- Holds a suction nozzle in line with a screwdriver bit. The bit's 2.5 mm tip runs in a 3.3 mm bore, so the two must stay concentric after refitting.
- Datum: bit axis X0 Y0, Y backward; Z0 at the nozzle's shoulder.
- Nozzle: 15 mm shoulder below Z0, then a 9.97 mm pilot up to Z7, then M8 x 1 up to Z14 for a nut 13 across flats.
- Driver clamp: underside at Z73. M4 screws come down at X±4.5, Y42; reamed holes for 3 mm pins at X±11.5, Y42.
- The driver fills a 16 mm radius round the axis above Z32. Spring rods stand behind Y57. A hose fitting rises past the left side from X-15 outward, within Y±7.
- If the nozzle strikes the work it takes about 37 N upward.
- One per machine, 200 machines a year.

Concentricity comes from two fits. The nozzle's pilot sits in a reamed 10 mm hole, and two pressed 3 mm pins place the bracket on the clamp. The jig for the pin holes locates on the nozzle's hole, so the error between them stays small beside the 0.4 mm round the bit.

The shape is an L, milled from 6061: a 9 mm foot under the driver and a 10 mm post behind it, from Y37 to Y47. That clears the driver and the rods. A 6.5 mm radius joins the two.

The foot is 20 mm wide round the nozzle, which leaves 5 mm to the hose fitting, and widens to 30 mm at the post. With 37 N at 42 mm from the post's middle, the post, 20 x 10 mm of metal beside its slot, sees 4.7 MPa.

An M3 set screw from the front keeps the nozzle from turning. Two M4 threads in the post's top take the clamp's screws. The post also has a 42 x 10 mm slot.

The part in CadQuery (millimetres):

```python
"""Nozzle bracket."""

import cadquery as cq


def both(offset, middle=0):
    return (middle - offset, middle + offset)


PITCH = {2: 0.4, 3: 0.5, 4: 0.7, 5: 0.8, 6: 1, 8: 1.25, 10: 1.5}
LEAD_IN = 0.4
SMALL_DOWEL_PRESS = 2.98
BIT_Y = 330
CLAMP_Z = 332
POST_Y = 372
POST_SCREW_X = both(4.5)
NOZZLE_FOOT_Z = (259, 268)
POST_DOWEL_X, FOOT_HALF = both(11.5), 10
NOZZLE_SEAT = 10


def symmetric(half):
    """A whole outline from its right half."""
    return half + [(-x, y) for x, y in reversed(half)]


foot, height, post = NOZZLE_FOOT_Z[1] - NOZZLE_FOOT_Z[0], CLAMP_Z - NOZZLE_FOOT_Z[0], both(5, POST_Y - BIT_Y)

side = (
    cq.Workplane("YZ")
    .polyline([(-FOOT_HALF, 0), (post[1], 0), (post[1], height), (post[0], height), (post[0], foot), (-FOOT_HALF, foot)])
    .close()
    .extrude(15, both=True)
    .edges(cq.selectors.NearestToPointSelector((0, post[0], foot)))
    .fillet(6.5)
)
plan = (
    cq.Workplane("XY")
    .polyline(symmetric([(FOOT_HALF, -FOOT_HALF), (FOOT_HALF, 8), (15, 20), (15, post[1])]))
    .close()
    .extrude(height)
    .edges("|Z")
    .edges(cq.selectors.BoxSelector((-11, 7, 0), (11, 9, height)))
    .fillet(6)
    .edges("|Z")
    .edges("<Y")
    .fillet(7)
)
bracket = side.intersect(plan)

bracket = bracket.cut(
    cq.Workplane("XZ", origin=(0, post[1], 41)).slot2D(42, 10, 90).extrude(post[1] - post[0])
)

# A reamed hole with its lead-in.
bracket = (
    bracket.faces("<Z")
    .workplane(origin=(0, 0, 0))
    .cskHole(NOZZLE_SEAT, NOZZLE_SEAT + 2 * LEAD_IN, 90)
)
bracket = bracket.faces("<Y").workplane(origin=(0, -FOOT_HALF, foot / 2)).hole(3, FOOT_HALF)

# A thread at its major diameter; under a blind one the tap drill runs three pitches on.
bracket = (
    bracket.faces(">Z")
    .workplane(origin=(0, POST_Y - BIT_Y, height))
    .pushPoints([(x, 0) for x in POST_DOWEL_X])
    .cskHole(SMALL_DOWEL_PRESS, SMALL_DOWEL_PRESS + 2 * LEAD_IN, 90, depth=7)
    .pushPoints([(x, 0) for x in POST_SCREW_X])
    .hole(4, 9)
    .pushPoints([(x, 0) for x in POST_SCREW_X])
    .hole(4 - PITCH[4], 9 + 3 * PITCH[4])
)

result = bracket
```
